Guests take their order out of a tub inside a delivery robot, which must carry 10 kg and keep a spilt half-litre drink off the electrics below. Take the robot's axis as x = y = 0, rear +y, and z from the floor. The tub stands on a steel plate at z 560 with M4 threads at x ±90, y −70 and 110, and a 12 mm hole at x 0, y −18. Four M6 screw heads stand 6 mm high on it under the tub, one of them on the axis. A flat roof closes it at z 870. At the rear a door turns about the axis with its inner face at radius 198; above, that face rounds over at 35 mm radius to a ceiling at about z 880. Two posts limit it in front, at y −125. A gutter under the door catches what runs down between tub and door. A parcel 220 wide, 230 deep and 220 mm high must pass in over a sill at z 620. 1,500 a year are needed.

A spill calls for a tub without seams, so the liner is one ABS moulding with 3 mm walls. Its floor lies at z 570 and the sill at 620: the closed 50 mm below the sill hold over 3 litres when the bay is empty.

Four wells, 7 mm high, carry the 10 kg down to the plate and lift the empty tub's floor 1 mm clear of the M6 heads. They also sink the heads of the tub's own M4 screws below the floor and leave room for sealing washers.

The rear wall follows the door at radius 192 at the floor, and a lip on the sill reaches out to 195.3, so only 2.7 mm stay open in front of the door. At the top the walls are trimmed to stay 2.5 mm clear of the door's rounded shoulder. The mouth is 246 mm wide at the sill and widens upward.

The walls lean out 0.6 degrees, so the mould opens downward; a slide forms the mouth. The sprue sits under the floor, out of sight, and its stub hangs free over the plate's 12 mm hole.

The part in build123d (millimetres):

```python
"""Bay liner."""

import math
from build123d import *

WALL = 3
ROOT = WALL / 2  # half of it rounds the foot of the sprue's stub
FAR = 300  # beyond the liner
SILL_Z = 620
DOOR_R = 201
DOOR_KNEE_Z = 883
DOOR_SLOPE = 4.5
DOOR_KNEE = 38
CLEAR = {3: 3.4, 4: 4.5, 5: 5.5, 6: 6.6}
SHELF_TOP = 490
BAY_Z0, BAY_Z1, BAY_X, BAY_Y, BAY_R, BAY_CORNER, BAY_DRAFT = 567, 870, 131, -110, 192, 28, 0.6  # outside of the liner at its floor
BAY_FEET = [(-90, -70), (90, -70), (-90, 110), (90, 110)]
BAY_FOOT_H = 7
BAY_SPRUE_AT = (0, -18)
BAY_SPRUE_D = 4.5
BAY_MOUTH = (BAY_X - 8, BAY_X - 4)  # half its width, at the sill and far above
SILL_LIP_R, SILL_LIP_X = 195.3, 114  # the inner lip of the door's channel
UP = (Align.CENTER, Align.CENTER, Align.MIN)


def tan(angle):
    return math.tan(math.radians(angle))


def facing_front(y):
    """The plane at y: its x and y are the product's x and z, and its normal points forward."""
    return Plane.XZ.offset(-y)


def rods(plane, points, d, length, draft=0, mode=Mode.ADD):
    """Round bosses that rise from a plane and widen by the draft; or, subtracted, holes."""
    with Locations(*[plane.location * Pos(*p) for p in points]):
        if draft:
            Cone(d / 2, d / 2 + length * tan(draft), length, align=UP, mode=mode)
        else:
            Cylinder(d / 2, length, align=UP, mode=mode)


def holes(points, d, depth, plane=Plane.XY):
    rods(plane, points, d, depth, mode=Mode.SUBTRACT)


def half_section(points):
    """A polygon of radii and heights, to be revolved about z."""
    with BuildSketch(Plane.XZ) as section:
        with BuildLine():
            Polyline(*points, close=True)
        make_face()
    return section.sketch


def door_body(inset):
    """The solid of revolution on which the door lies."""
    r, rise = DOOR_R - inset, tan(DOOR_SLOPE)
    with BuildPart() as solid:
        with BuildSketch(Plane.XZ) as section:
            Polygon((0, SHELF_TOP), (r, SHELF_TOP), (r, DOOR_KNEE_Z - inset + rise * inset), (0, DOOR_KNEE_Z - inset + rise * DOOR_R), align=None)
            fillet(section.vertices().group_by(Axis.X)[-1].sort_by(Axis.Y)[-1], DOOR_KNEE - inset)
        revolve(axis=Axis.Z)
    return solid.part


def bay_plan(z, inset):
    """The liner's outline at a height."""
    more = (z - BAY_Z0) * tan(BAY_DRAFT) - inset
    with BuildSketch(Plane.XY.offset(z)) as plan:
        Circle(BAY_R + more)
        with Locations((0, BAY_Y - more)):
            Rectangle(2 * (BAY_X + more), 2 * FAR, align=(Align.CENTER, Align.MIN), mode=Mode.INTERSECT)
        fillet(plan.vertices().group_by(Axis.Y)[0], BAY_CORNER + more)
        fillet(plan.vertices().group_by(Axis.Y)[-1], 12 + more)
    return plan.sketch


def bay_body(inset):
    with BuildPart() as tub:
        loft([bay_plan(BAY_Z0 + inset, inset), bay_plan(BAY_Z1 + inset, inset)], ruled=True)
        fillet(tub.edges().group_by(Axis.Z)[0], 6 - inset)
        rods(Plane.XY.offset(BAY_Z0 - BAY_FOOT_H + inset), BAY_FEET, 18 - 1.6 * inset, BAY_FOOT_H, draft=15)  # wells for the M4 screw heads
    return tub.part


def bay_mouth():
    low, high = BAY_MOUTH
    with BuildPart() as mouth:
        with BuildSketch(facing_front(FAR)) as outline:
            Polygon((-low, SILL_Z), (low, SILL_Z), (high, SILL_Z + FAR), (-high, SILL_Z + FAR), align=None)
            fillet(outline.vertices().group_by(Axis.Y)[0], 6)
        extrude(amount=FAR)
    return mouth.part


def sill_lip():
    with BuildPart() as lip:
        revolve(half_section([(BAY_R, SILL_Z), (SILL_LIP_R, SILL_Z), (SILL_LIP_R - 0.2, SILL_Z - 2), (BAY_R, SILL_Z - WALL)]), Axis.Z)
        with Locations((0, 0, SILL_Z)):
            Box(2 * SILL_LIP_X, FAR, FAR, align=(Align.CENTER, Align.MIN, Align.CENTER), mode=Mode.INTERSECT)
    return lip.part


def door_room():
    """What the door's shoulder leaves free."""
    return door_body(WALL + 2.5)


def liner_moulding():
    with BuildPart() as liner:
        add(bay_body(0))
        add(bay_body(WALL), mode=Mode.SUBTRACT)
        add(bay_mouth(), mode=Mode.SUBTRACT)
        add(sill_lip())
        rods(Plane.XY.offset(BAY_Z0 - BAY_FOOT_H), [BAY_SPRUE_AT], BAY_SPRUE_D, BAY_FOOT_H, draft=1)
        fillet(liner.edges().filter_by(GeomType.CIRCLE).sort_by_distance((*BAY_SPRUE_AT, BAY_Z0))[0], ROOT / 2)
        add(door_room(), mode=Mode.INTERSECT)
    return liner.part


with BuildPart() as liner:
    add(liner_moulding())
    holes(BAY_FEET, CLEAR[4], WALL, Plane.XY.offset(BAY_Z0 - BAY_FOOT_H))

result = liner.part
```
